- Spans the two sloping rails at the front of a wash cart's cage and holds the tail of the air cylinder that tilts a spray bar.
- Datum: the midpoint between the rails, on this member's centre line. The rails' inner faces are 618.7 mm apart there. Both are upright planes that spread toward the rear, each at 11.3 degrees to the cart's length.
- Seen from the side, the rails climb 16 degrees toward the rear. They are 50.8 mm square.
- The cylinder's tail pin is 237 mm left of the datum, 93 mm below the centre line and 33 mm behind it. Two 4 mm cheeks, 13 mm apart, carry it from this member's underside.
- The cylinder pushes or pulls with up to 295 N, nearly level.
- Alkaline wash water.
- 24 a year.

The pin hangs below the member, so the cylinder twists it as well as bending it: 295 N at about 97 mm is 29 N m. A closed tube suits that. In 50.8 mm square tube with a 1.6 mm wall the shear is 29,000 / (2 x 49.2² x 1.6) = 4 MPa. The stress would allow less, but the cheeks load the flat of the underside locally, so I don't go thinner.

I roll the tube to the rails' 16 degree slope, so that its top and bottom lie parallel to them. The rails' inner faces stay upright, which makes each end a compound cut. It is still one flat saw cut, with the tube turned 16 degrees in the vice. The length on the centre line is 618.7 mm. It is 304, like the frame it is welded into.

The model, in OpenSCAD:

```openscad
// Sloping cross. Origin: on the centre line at the end nearer the cylinder, 309.4 mm from the brief's datum; z runs along the tube, x up the slope to the rear, y out of the top.

$fn = 96;

TUBE = 50.8;  // 2 in square tube
TUBE_WALL = 1.6;
TUBE_R = 3.5;
CHASSIS_Y = 609.6;  // half length
END_Y = CHASSIS_Y - TUBE / 2;
NOSE_X = 292.1;  // post centres
CAGE_X = 444.5;
MID_Y = 228.6;
NOSE_TOP = 484;
CAGE_TOP = 703;
RUN = END_Y + MID_Y - TUBE;
SPREAD = CAGE_X - NOSE_X;
RISE = CAGE_TOP - NOSE_TOP;
SLOPE_CROSS_Y = -343;

SLANT_L = norm([RUN, SPREAD]);
SLOPE_SHARE = (SLOPE_CROSS_Y + END_Y - TUBE / 2) / RUN;
SLOPE_CROSS_X = NOSE_X + SPREAD * SLOPE_SHARE - TUBE / 2 * SLANT_L / RUN;
LENGTH = 2 * SLOPE_CROSS_X;  // on the centre line
PITCH = atan2(RISE, RUN);  // slope of the cage, seen from the side

module rounded_square(size, r) {
    offset(r = r) square(size - 2 * r, center = true);
}

// Square tube along z, long enough for the saw cuts.
module box_section(length, size = TUBE, wall = TUBE_WALL, r = TUBE_R) {
    translate([0, 0, -size])
        linear_extrude(length + 2 * size)
            difference() {
                rounded_square(size, r);
                rounded_square(size - 2 * wall, r - wall);
            }
}

// The space between the two saw cuts, which spread towards the rear.
module between_cuts(length, reach = TUBE) {
    skew = reach * SPREAD / RUN;
    rotate([0, 0, -PITCH])
        rotate([90, 0, 0])
            linear_extrude(2 * reach, center = true)
                polygon([
                    [-reach, skew],
                    [reach, -skew],
                    [reach, length + skew],
                    [-reach, length - skew]
                ]);
}

intersection() {
    box_section(LENGTH);
    between_cuts(LENGTH);
}
```
